- Job: holds a stamp's ink pad face down above the text plate. The user swaps it as one unit, without tools or inky fingers.
- Pad: foam, 46.4 x 48 mm with round ends, 4.5 mm thick, under a polypropylene cloth 0.5 mm thick. The cloth must hold the pad in.
- Datum: stamp centre on the paper, y rear, z up, mm.
- Slot in the frame: x ±24.7, z 57.7 to 64.3 at y = 0, each face closing in by 0.3 toward the ends. Side ledges begin at x ±23.5. The front wall is bowed in plan to a radius of 47 mm, and is foremost at x 0, at y -25.6.
- Catch grooves in the slot's sides: out to x ±25.1, with their shoulder at y 13.5.
- The cloth's face belongs at z 57.6; the plate presses on it with up to 7 N.
- At the rear, the frame is open between the ledges down to the housing's lower edge at z 54.6. A window's rim lies at z 64.1; there is room out to y 42.
- Pull-out force: at most 15 N.
- Water-based ink; 100,000 a year, plus refills.

Polypropylene resists the ink, and the cloth can be heat-sealed straight to it. The tray is therefore an upturned cup whose rim, about 1.1 mm wide, takes the seal at front and rear. A 1.2 mm plate closes the top.

Runners beside the cup ride on the ledges, with 1.5 mm lead-ins at their front ends. The cloth is only as wide as the pad, so it doesn't rub on the ledges, but its sides stay unsealed.

Two side arms click into the grooves. Each is 1.4 mm thick, 8 mm long and carries a 0.7 mm barb with a 40° ramp, so a firm pull releases it. Bent by the full barb it strains 3 x 1.4 x 0.7 / (2 x 8²) = 2.3 %, easy for polypropylene. On the way out the slot's side, at x 24.55 there, bends it by only 0.45 mm. The arm is 5.7 mm high, so its second moment is 1.3 mm⁴, and at a modulus of 1400 MPa it pushes back with 3 x 1400 x 1.3 x 0.45 / 8³ = 4.8 N. With friction of 0.25 on the 40° ramps, both arms together let go at 2 x 4.8 x tan 54° = 13 N. That is within the 15 N, but friction much above 0.3 would exceed it, so the first mouldings need a pull test with the frame.

At the rear a fascia closes the opening, and a pull with a raised end stands 7.5 mm behind it, away from the ink. All of it draws from a two-plate mould.

The model, in CadQuery:

```python
"""Pad tray. An upturned cup under a plate, with two click arms, a fascia and a ribbed pull at the rear; z = 0 is its rim."""

from math import radians, sqrt, tan
import cadquery as cq

DRAFT = 0.6
WALL_X = 24.7
HOUSE_Z0 = 54.3
HOUSE_R = 50
ROOM_Y = 25.6
STROKE = 40
PIN_Z = 28.5
AXLE_Z = PIN_Z + STROKE / 2
DIE_FACE = 9.4
PAD_W = 46.4
PAD_L = 48
PAD_T = 4.5
CLOTH_T = 0.5
INKING = 0.3
PAD_Z = AXLE_Z + DIE_FACE - INKING
TRAY_T, TRAY_R, PULL_Y, LEAD_IN = 1.2, 24.3, 36.5, 1.5
CLICK_X, CLICK_Y, CLICK_ROOT, CLICK_T, CLICK_ANGLE = 25, 13.3, 21.3, 1.4, 40
TRAY_Z0, TRAY_Z1 = PAD_Z + CLOTH_T, PAD_Z + CLOTH_T + PAD_T + TRAY_T


def rect(u0, u1, v0, v1):
    return [(u0, v0), (u1, v0), (u1, v1), (u0, v1)]


def prism(points, start, end, taper=0):
    """The polygon, drawn in (x, y), run along z; with taper it narrows toward the end."""
    return cq.Workplane("XY", origin=(0, 0, start)).polyline(points).close().extrude(end - start, taper=taper)


def pair(solid):
    """The right-hand feature and its left-hand twin."""
    return solid.mirror("YZ", union=True)


def bow(x, apex, radius):
    """The y at x of an arc that is bowed in plan, with its apex on the y axis."""
    return apex - radius + sqrt(radius**2 - x**2)


top, half, nose = TRAY_Z1 - TRAY_Z0, TRAY_R - 1.2, -17

# plate, with its front edge bevelled along the bow
front_y, rear_y = -bow(TRAY_R, ROOM_Y, HOUSE_R - 3), bow(TRAY_R, 29, HOUSE_R)
plate = (
    cq.Workplane("XY", origin=(0, 0, PAD_T))
    .moveTo(-TRAY_R, front_y)
    .threePointArc((0, -ROOM_Y), (TRAY_R, front_y))
    .lineTo(TRAY_R, rear_y)
    .threePointArc((0, 29), (-TRAY_R, rear_y))
    .close()
    .extrude(top - PAD_T)
)
bevel = (
    cq.Workplane("YZ", origin=(0, HOUSE_R - 3 - ROOM_Y, 0))
    .polyline([(0, 0), (HOUSE_R - 2, 0), (HOUSE_R - 2, top - 0.9), (HOUSE_R - 6, top + 0.3), (0, top + 0.3)])
    .close()
    .revolve(360, (0, 0, 0), (0, 1, 0))
)

pull = prism([(-8, 28), (8, 28), (7, PULL_Y), (-7, PULL_Y)], PAD_T, top).edges("|Z").edges(">Y").fillet(1.5)
rib = prism(rect(-5.5, 5.5, PULL_Y - TRAY_T, PULL_Y), PAD_T - 2, top + 1)

cup = (
    cq.Workplane("XY", origin=(0, 0, PAD_T))
    .slot2D(2 * TRAY_R + PAD_L - PAD_W, 2 * TRAY_R, 90)
    .extrude(-PAD_T, taper=DRAFT)
)
pad = cq.Workplane("XY").slot2D(PAD_L, PAD_W, 90).extrude(PAD_T, taper=DRAFT)

# fascia, a bowed wall that thins by 1 degree a side toward its lower edge
fascia_z = HOUSE_Z0 + 0.3 - TRAY_Z0
thinning = (PAD_T - fascia_z) * tan(radians(1))
fascia = (
    cq.Workplane("YZ", origin=(0, 29 - HOUSE_R, 0))
    .polyline([
        (-HOUSE_R, PAD_T),
        (-HOUSE_R + TRAY_T, PAD_T),
        (-HOUSE_R + TRAY_T - thinning, fascia_z),
        (-HOUSE_R + thinning, fascia_z),
    ])
    .close()
    .revolve(360, (0, 0, 0), (0, 1, 0))
    .intersect(prism(rect(-half, half, 0, 35), PAD_T, fascia_z, 1))
)

x, tip = TRAY_R - CLICK_T, CLICK_Y - 1.3
gap = [(x - 1, CLICK_ROOT), (x - 1, tip - 0.3), (x - 0.3, tip - 1), (TRAY_R, tip - 1), (TRAY_R, tip), (x, tip), (x, CLICK_ROOT)]  # frees a click arm

# a click arm is a spring with a barb at its tip and a foot at its root
spring = rect(x, TRAY_R, tip, CLICK_ROOT + 1)
barb = [(x, tip), (TRAY_R, tip), (CLICK_X, CLICK_Y - 0.2), (CLICK_X, CLICK_Y + 0.3),
        (x, CLICK_Y + 0.3 + (CLICK_X - x) / tan(radians(CLICK_ANGLE)))]
foot = [(x - 2, CLICK_ROOT), (TRAY_R, CLICK_ROOT), (TRAY_R, CLICK_ROOT + 1.3), (x - 2, CLICK_ROOT + 2.6)]
upper_arm = prism(spring, PAD_T, top).union(prism(barb, PAD_T, top)).union(prism(foot, PAD_T, top))
lower_arm = (
    prism(spring, PAD_T, 0, DRAFT)
    .union(prism(barb, PAD_T, 0, DRAFT))
    .union(prism(foot, PAD_T, 0, DRAFT))
)

runner_lead = (
    cq.Workplane("YZ", origin=(half, 0, 0))
    .polyline([(nose, 0), (nose + 2 * LEAD_IN, 0), (nose, LEAD_IN)])
    .close()
    .extrude(WALL_X - half)
)
plate_lead = prism([(TRAY_R, nose), (TRAY_R - LEAD_IN, nose - 2 * LEAD_IN), (TRAY_R, nose - 2 * LEAD_IN)], 0, top)

tray = (
    plate.intersect(bevel)
    .union(pull)
    .union(rib)
    .union(cup)
    .union(pair(prism(rect(half, TRAY_R, nose, tip - 1.5), PAD_T, 0, DRAFT)))  # runners on the frame's ledges
    .cut(pad)
    .union(fascia)
    .cut(pair(prism(gap, PAD_T, top)))
    .union(pair(upper_arm))
    .union(pair(lower_arm))
    .cut(pair(runner_lead))
    .cut(pair(plate_lead))
)

result = tray
```
